The mower's sensor head needs a white top cover. Datum: the LiDAR's upright axis, at the top of the deck that the cover is screwed to.

- Deck: four 3.3 mm holes for screws from below, 30 mm behind the axis at ±28 mm and 13 mm ahead at ±37 mm.
- Walls: at both sides, 42.5 to 46 mm from the middle, as far as 23 mm ahead; and at the rear, 37.5 to 40 mm behind the axis. Their tops are 10 mm up at the axis and fall forward by 6.3°.
- LiDAR: a collar 48.6 mm across, from 14 to 17 mm up, passes through the cover.
- A metal cage with a level foot, 65 mm across, stands on the cover 16 mm up. Three 2.2 mm screws hold it from below, 28.5 mm from the axis, at 60°, 180° and 300° from straight ahead.
- Ahead lies a hot finned roof, 101 to 108 mm wide. It falls from 5.1 mm up at 23 mm to -4.4 mm at 75 mm, and ends at -8 mm at 95 mm. Shade it as far as 75 mm, and leave at least 2 mm of air.

Full sun and rain; no screws visible from above. 100,000 a year.

White, in the sun and in view: that is ASA, moulded 2.3 mm thick.

The cover follows the walls' slope of 6.3°, but the cage needs a level foot. So a mound rises round the LiDAR, flat on top, 66 mm across and 16 mm above the deck. A 49 mm hole leaves 0.2 mm round the LiDAR's collar. Three 2.5 mm holes let the cage's screws up from below.

Four posts, 6.2 mm thick at the foot, reach down to the deck. Their cored holes take 2.9 mm screws from beneath, and are 8.3 mm deep in the front two posts and 13 mm in the rear two. The rear posts are taller, as the cover rises toward the rear: over holes of 8.3 mm, 5 mm would be left solid there, 6.5 mm thick, and would draw sink marks into the white skin. All four holes end at least 2.4 mm under the top, so no screw shows.

In front the cover runs on to 76 mm ahead of the axis. There it shades the finned roof and stays more than 2 mm above it, and 6 mm at the front edge. Cool air enters there, and leaves warm along the open sides. The brief wants the roof shaded as far as 75 mm, where it reaches 53 mm from the middle. A cover that reached only 41 to 43 mm would leave strips of 8 to 12 mm along the roof's sides in the sun. So ahead of the walls the cover widens to 54 mm from the middle on both sides. Its front corners have a radius of only 3 mm, as rounder ones would bare the roof's edges short of 75 mm. The roof's last 19 mm in front, beyond what the brief wants shaded, stay in the sun.

CAD program (build123d, mm):

```python
"""Head lid. X points forward and Z up; the brief's datum lies at x = 77, z = 237."""

from collections import defaultdict
from functools import cache
from math import atan2, copysign, cos, radians, sin, tan
from build123d import *

ROOT = 0.8
PILOT = {4.2: 3.3, 3.5: 2.8, 2.9: 2.3, 2.2: 1.75}  # cored holes for thread-forming screws
CLEAR = {4.2: 4.6, 4: 4.5, 3.5: 3.9, 3: 3.4, 2.9: 3.3, 2.2: 2.5}
LID_Z, LID_TILT, LID_SCREW_Z, HEAD_LID_SCREWS = 247, 6.3, 237, [(47, 28), (90, 37)]
LIDAR_X = 77
CAGE_Z = 253
CAGE_R = 28.5


def both(half):
    """An outline from its left half, which runs from front to rear."""
    return [*half, *((x, -y, *r) for x, y, *r in reversed(half) if y)]


def pairs(places):
    return [(x, side * y, *rest) for x, y, *rest in places for side in ((1, -1) if y else (1,))]


def polar(radius, count, first=0):
    return [(radius * cos(radians(a)), radius * sin(radians(a))) for a in turns(count, first)]


def turns(count, first=0):
    return [first + 360 * k / count for k in range(count)]


def rect(x0, x1, y0, y1, radius=0):
    return [(x1, y0, radius), (x1, y1, radius), (x0, y1, radius), (x0, y0, radius)]


def edges_of(corners, by=0.0, z=0.0):
    """Lines and corner arcs of an outline that is grown by `by`."""
    p = [Vector(c[0], c[1], z) for c in corners]
    hand = copysign(1, sum(a.cross(b).Z for a, b in zip(p, p[1:] + p[:1])))
    bends = []
    for k, corner in enumerate(corners):
        come, go = (p[k] - p[k - 1]).normalized(), (p[(k + 1) % len(p)] - p[k]).normalized()
        turn = atan2(come.cross(go).Z, come.dot(go))
        out = Vector(come.Y + go.Y, -come.X - go.X).normalized() * hand
        tip = p[k] + out * (by / cos(turn / 2))
        radius = max(corner[2] + by * copysign(1, turn * hand), 0.3) if len(corner) > 2 and corner[2] else 0
        run = radius * abs(tan(turn / 2))
        bends.append((tip - come * run, tip - out * copysign(radius / cos(turn / 2) - radius, turn * hand), tip + go * run, radius))
    edges = []
    for (start, middle, end, radius), following in zip(bends, bends[1:] + bends[:1]):
        edges += [Edge.make_three_point_arc(start, middle, end)] if radius else []
        edges.append(Edge.make_line(end, following[0]))
    return edges


def prism(corners, z0, z1, draft=0.0, by=0.0):
    """An outline extruded from z0 to z1; it narrows by the draft angle on the way."""
    start = Wire(edges_of(corners, by, z0))
    if not draft:
        return Solid.extrude(Face(start), (0, 0, z1 - z0))
    return Solid.make_loft([start, Wire(edges_of(corners, by - abs(z1 - z0) * tan(radians(draft)), z1))], ruled=True)


def block(x0, x1, y0, y1, z0, z1, draft=0.0, radius=0):
    return prism(rect(x0, x1, y0, y1, radius), z0, z1, draft)


def peg(x, y, z0, z1, d, draft=0.0):
    """A round boss or hole, d across at z0, that narrows by the draft angle toward z1."""
    at, height = Plane((x, y, z0), x_dir=(1, 0, 0), z_dir=(0, 0, copysign(1, z1 - z0))), abs(z1 - z0)
    return Solid.make_cone(d / 2, d / 2 - height * tan(radians(draft)), height, at) if draft else Solid.make_cylinder(d / 2, height, at)


def pilot(x, y, z0, z1, screw):
    """A deep cored hole for a thread-forming screw that enters at z0."""
    return peg(x, y, z0, z1, PILOT[screw] + 0.1, 0.5)


def one(shape):
    """The largest solid of a result."""
    return max(ShapeList(shape).solids() if isinstance(shape, list) else shape.solids(), key=lambda s: s.volume)


def inside_corners(shape, where=lambda middle: True):
    """The edges at which two faces meet in a sharp inside corner, chosen by their middles."""
    normals = defaultdict(list)
    for face in shape.faces():
        for edge in face.edges():
            normals[edge].append(face.normal_at(edge @ 0.5))
    return ShapeList(edge for edge, n in normals.items() if n[0].cross(n[-1]).dot(edge % 0.5) < -0.5 and where(edge @ 0.5))


def cut(*features):
    add(list(features), mode=Mode.SUBTRACT)


LID = Pos(LIDAR_X, 0, LID_Z) * Rot(Y=LID_TILT)


def above(place, z=0.0):
    return place * block(-400, 400, -400, 400, z, z + 200)


def cage_legs():
    return [(LIDAR_X + x, y) for x, y in polar(CAGE_R, 3, 60)]


def lid_form(wall=0.0):
    """Under the lid's top, with the mound for the LiDAR."""
    plate = block(0, 200, -70, 70, 200, 270) - above(LID, 2.3 - wall)
    return one(plate.fuse(peg(LIDAR_X, 0, CAGE_Z - wall, 240, 66 - wall, -50)))


@cache
def make_head_lid():
    plan = both([(153, 54, 3), (98, 54, 3), (92, 47.5, 4), (62, 47, 4), (58, 44, 4), (37, 44, 9)])  # the wide front shades the finned roof
    with BuildPart() as lid:
        add(one((lid_form() - lid_form(2.3)) & prism(plan, 230, 260, 1, 0.3)))
        add([one(peg(x, y, LID_SCREW_Z, 255, 6.2, -1) & lid_form(1)) for x, y in pairs(HEAD_LID_SCREWS)])
        fillet(inside_corners(lid.part).filter_by(lambda edge: edge.is_closed), ROOT)
        cut(*(pilot(x, y, LID_SCREW_Z, LID_SCREW_Z + (8.3 if x > LIDAR_X else 13), 2.9) for x, y in pairs(HEAD_LID_SCREWS)))  # deeper in the taller rear posts, against sink marks
        cut(peg(LIDAR_X, 0, 240, 260, 49), *(peg(x, y, 240, 260, CLEAR[2.2]) for x, y in cage_legs()))
    return lid.part


result = make_head_lid()
```
